The filler cap of our oil pump hangs on a bead chain, and the chain needs a fixed end. There is no spare hole for it, so it shares the tank screw at the front right corner.

Datum is the top face of the cover plate. The plate is 2.5 mm thick with a 5.8 mm hole. Directly beneath it lies a brass insert with an M5 x 0.8 thread, 10 mm deep. The part must still do the screw's work there: a sixth of a 40 N tank, and the squeeze of a soft foam gasket.

The chain ends in a split ring of 13 mm mean diameter, 1.2 mm thick, which lies level above the plate and must swing freely. Allow for a sideways tug of 50 N. Oil and coolant splash; it is undone twice a year with a spanner. 4,000 a year.

A screw with an eye through its head does both jobs. I turn it from 7 mm hexagon brass bar, which needs no plating against coolant, and cross-drill the head.

The stud is 10 mm long: 2.5 mm passes the plate and 7.5 mm enters the insert. The thread relief under the head lies wholly within the plate.

The head is 8 mm high with the eye 5 mm up, so the ring clears the plate by more than 3.5 mm. The eye runs 7 mm from flat to flat. Over that length the curved ring, with its 1.2 mm wire, takes up 2.35 mm, so I drill 2.5.

A 50 N tug at the eye bends the 3.9 mm relief, up to 6.5 mm below, with 325 N mm. That is about 57 MPa, which brass carries. The weak point is the seat: the head overlaps the hole by only 0.6 mm at the flats, so it is tightened lightly.

The model, in FreeCAD:

```python
"""Chain anchor. An M5 tank screw with an eye through its hexagon head."""

import math

import FreeCAD as App
import Part
from FreeCAD import Vector

RELIEF_W, RELIEF_DEPTH = 1.5, 0.7  # thread relief; its depth in pitches
POST_EYE = 2.5
ANCHOR_D, ANCHOR_H, ANCHOR_EYE_Z, ANCHOR_L = 7, 8, 5, 10


def stud(d, length, pitch=1):
    """A male thread from z = 0 downward, with its relief and chamfer."""
    r, root = d / 2, d / 2 - RELIEF_DEPTH * pitch
    chamfer = r - root
    neck = Part.makeCylinder(root, RELIEF_W, Vector(0, 0, -RELIEF_W))
    thread = Part.makeCylinder(r, length - chamfer - RELIEF_W, Vector(0, 0, chamfer - length))
    tip = Part.makeCone(root, r, chamfer, Vector(0, 0, -length))
    return neck.multiFuse([thread, tip]).removeSplitter()


def hexagon(flats, height):
    r = flats / 2 / math.cos(math.pi / 6)
    points = [Vector(r * math.cos(i * math.pi / 3), r * math.sin(i * math.pi / 3), 0) for i in range(6)]
    return Part.Face(Part.makePolygon(points + points[:1])).extrude(Vector(0, 0, height))


# the 45 degree cone bevels the corners of the head
head = hexagon(ANCHOR_D, ANCHOR_H).common(Part.makeCone(3 + ANCHOR_H, 3, ANCHOR_H))
anchor = head.fuse(stud(5, ANCHOR_L, 0.8))
eye = Part.makeCylinder(POST_EYE / 2, 2 * ANCHOR_D, Vector(0, -ANCHOR_D, ANCHOR_EYE_Z), Vector(0, 1, 0))
anchor = anchor.cut(eye).removeSplitter()

result = anchor
Part.show(result)
```
